This frame carries everything in a sorting robot's head, 1.1 m up on a column; the datum is the column's axis, x forward. It lies on a 300 mm flange with eight M5 screws from below on a 282 mm circle, two 5 mm dowels at (0, ±110) and a cable grommet 50 mm across at (8, -8), and on top stand a hinge stand (M6 at x = ±11 and ±33, y = -191), a motor mount (M6 at x = -30.5, y = -46 and 48), four rest posts (M6 at x = ±126, y = -80 and 70), and a driver, radio, service port and board on M4 and M3 threads. M4 screws come in through the shell's sides, whose inner faces lie at (±113, ±205), a pan hangs below on M4 at (±178, ±70), its 16 mm release button stands up through the frame at (-110, -128), at the front a screwdriver passes up through 9 mm holes on a radius of 216 mm, and a jammed tray pushes the stand outward with 590 N, 116 mm above the frame; the shell leaves 214 mm at the sides, and we need 1,000 a year.

All mounts stand on one level, so a flat plate is enough: 8 mm 6061, laser-cut, then drilled and tapped. It needs no bends or welds that would disturb the alignment of hinge and motor.

The jam load bends the plate with 590 × 0.116 = 68 N·m beside the hinge stand. Counting only 90 mm of width, the section is 90 × 8² / 6 = 960 mm³, so 71 MPa. 6061-T6 bears over three times that.

The plate has a radius of 210 mm, which stays 1.5 mm clear of the screwdriver's holes, and its sides are flattened to 204 mm. Its round edge falls short of the shell's side screws, so four ears, 14 mm wide, reach out to them and are tapped M4 in their ends.

Screws for stand, mount and posts come from below and are countersunk, for the plate lies flat on the flange. The flange screws find their threads in the plate itself, 8 mm long. The cable hole is 54 mm, so it clears the grommet's lip. Fourteen windows take out weight high on the robot, and the one at (-110, -128) also lets the release button through.

CAD program (build123d, mm):

```python
"""Head frame."""

import math
from build123d import *

SIDES = (1, -1)
WALL = 3
PITCH = {3: 0.5, 4: 0.7, 5: 0.8, 6: 1, 8: 1.25, 10: 1.5, 12: 1, 16: 1}
CLEAR = {3: 3.4, 4: 4.5, 5: 5.5, 6: 6.6, 8: 9}
END_FLOAT = 0.5
BUSH_WALL = 1
LEAD_IN = 0.5
DRIVER_HOLES = 88
BOARD = (120, 100)
BOARD_EDGE = 5
PLATE_T = 10
FLANGE_PROUD = 3
FLANGE_SCREW_R, FLANGE_SCREWS = 141, 8
DOWEL_D = 5
DOWEL_Y = 110
CABLE_HOLE = (8, -8)
FRAME_HOLE_D = 54
HEAD_PLAN = (241, 218, 700)
HEAD_DRAFT = 1.5  # the upright walls lean for their moulds
HEAD_SCREW_X = 114
PORT_X = 80
PORT_Y = -191
PORT_HOLES = 32
FRAME_Z, FRAME_T, FRAME_PLAN, EAR_W = PLATE_T - FLANGE_PROUD, 8, (210, 204, 700), 14
EAR_TAP_DEPTH = 9
HEAD_SCREW_Z = FRAME_Z + FRAME_T / 2
FRAME_WINDOWS = [(-110, 134, 44, 30), (110, 134, 44, 30), (0, 76, 30, 40), (62, 104, 44, 40), (-70, 90, 44, 44), (-110, -128, 52, 36), (8, -78, 68, 40), (-90, 10, 70, 80),
                 (0, 174, 120, 30), (124, -126, 36, 32), (-174, 0, 36, 100), (-86, -64, 40, 40), (110, 0, 36, 90), (46, -126, 56, 36)]  # x, y, length, width
PAN_SCREWS = [(x, y) for x in (-178, 178) for y in (-70, 70)]
HEAD_DRIVER_AT = (64, 25)
RADIO_AT = (168, 0)
RADIO_HOLES = 62
HEAD_BOARD_AT = (0, -114)
RESTS = [(x, y) for x in (-126, 126) for y in (-80, 70)]
HINGE_Y = -191
LEVER_T = 12
STAND_SCREWS = (-33, -11, 11, 33)
CRANK_Y = 10
TILT_OUTPUT = 17
MOUNT_SCREWS = (-56, 38)
FORK_X = LEVER_T / 2 + BUSH_WALL + END_FLOAT  # half a lever with its bush and float; the motor mount's place counts from it
TILT_FACE_X = -FORK_X - LEVER_T - TILT_OUTPUT


def tan(degrees):
    return math.tan(math.radians(degrees))


def polar(radius, degrees, z=0.0):
    return Vector(radius * math.cos(math.radians(degrees)), radius * math.sin(math.radians(degrees)), z)


def facing(point, way):
    """A place whose z axis points that way."""
    return Location(Plane(origin=point, z_dir=way))


def grid(along_x, along_y, centre=(0, 0)):
    return [(centre[0] + i * along_x / 2, centre[1] + j * along_y / 2) for i in (-1, 1) for j in (-1, 1)]


def pair(pitch, centre, degrees=0):
    return [tuple(Vector(centre) + polar(k * pitch / 2, degrees))[:2] for k in (-1, 1)]


def ring(diameter, count, start=0):
    return [tuple(polar(diameter / 2, start + 360 * k / count))[:2] for k in range(count)]


def raised(points, z):
    return [(x, y, z) for x, y in points]


def on_side(plan, x, side, z, inset=0.0):
    """The place on a bowed side at x, with its z axis pointing out."""
    _, half, bow = plan
    out = polar(1, side * math.degrees(math.acos(x / bow)))
    return Location(Plane(origin=Vector(0, side * (half - bow), z) + out * (bow - inset), x_dir=(0, 0, 1), z_dir=out))


def blind_thread(size, depth):
    """Cuts a tapped hole, drilled three pitches deeper, at the current locations."""
    Hole(size / 2, depth)
    Hole((size - PITCH[size]) / 2, depth + 3 * PITCH[size])


def sunk_hole(size, depth):
    """Cuts a hole for an ISO 10642 screw at the current locations."""
    CounterSinkHole(CLEAR[size] / 2, 1.12 * size, depth, counter_sink_angle=90)


def fit_hole(diameter, depth):
    """Cuts a reamed hole with its lead-in at the current locations."""
    CounterSinkHole(diameter / 2, diameter / 2 + LEAD_IN, depth, counter_sink_angle=90)


def plan_outline(plan, inset=0.0):
    """A circle with two bowed sides."""
    radius, half, bow = plan
    with BuildSketch() as outline:
        Circle(radius - inset)
        for side in SIDES:
            with Locations((0, side * (half - bow))):
                Circle(bow - inset, mode=Mode.INTERSECT)
    return outline.sketch


BOARD_HOLES = grid(BOARD[0] - 2 * BOARD_EDGE, BOARD[1] - 2 * BOARD_EDGE)
HEAD_BOARD_POSTS = [(HEAD_BOARD_AT[0] + x, HEAD_BOARD_AT[1] + y) for x, y in BOARD_HOLES]
FLANGE_HOLES, DOWELS = ring(2 * FLANGE_SCREW_R, FLANGE_SCREWS), pair(2 * DOWEL_Y, (0, 0), 90)
HEAD_SCREWS = [on_side(HEAD_PLAN, i * HEAD_SCREW_X, s, HEAD_SCREW_Z, HEAD_SCREW_Z * tan(HEAD_DRAFT)) for i in SIDES for s in SIDES]
FRAME_EARS = [Pos(0, 0, -FRAME_Z) * screw * Pos(0, 0, -WALL - 0.15) for screw in HEAD_SCREWS]
FRAME_SCREWS = [*((x, HINGE_Y) for x in STAND_SCREWS), *((TILT_FACE_X + LEVER_T / 2, CRANK_Y + y) for y in MOUNT_SCREWS), *RESTS]
HEAD_UNIT_SCREWS = [*pair(DRIVER_HOLES, HEAD_DRIVER_AT, 90), *pair(RADIO_HOLES, RADIO_AT, 90), *pair(PORT_HOLES, (PORT_X, PORT_Y + 11))]

with BuildPart() as frame:
    with BuildSketch() as outline:
        add(plan_outline(FRAME_PLAN))
        for ear in map(Plane, FRAME_EARS):
            with Locations(Location(tuple(ear.origin)[:2], math.degrees(math.atan2(ear.z_dir.Y, ear.z_dir.X)))):
                Rectangle(42, EAR_W, align=(Align.MAX, Align.CENTER))
        fillet(outline.vertices(), 2)
        for x, y, length, width in FRAME_WINDOWS:
            with Locations((x, y)):
                RectangleRounded(length, width, 8, mode=Mode.SUBTRACT)
        with Locations(CABLE_HOLE):
            Circle(FRAME_HOLE_D / 2, mode=Mode.SUBTRACT)
    extrude(amount=FRAME_T)
    with Locations(*FRAME_EARS):
        blind_thread(4, EAR_TAP_DEPTH)
    with Locations(*(facing((x, y, 0), (0, 0, -1)) for x, y in FRAME_SCREWS)):
        sunk_hole(6, FRAME_T)
    with Locations(*(facing((x, y, 0), (0, 0, -1)) for x, y in DOWELS)):
        fit_hole(DOWEL_D + 0.1, FRAME_T)
    for diameter, holes in ((5, FLANGE_HOLES), (4, PAN_SCREWS + HEAD_UNIT_SCREWS), (3, HEAD_BOARD_POSTS)):
        with Locations(*raised(holes, FRAME_T)):
            Hole(diameter / 2, FRAME_T)

result = frame.part
```
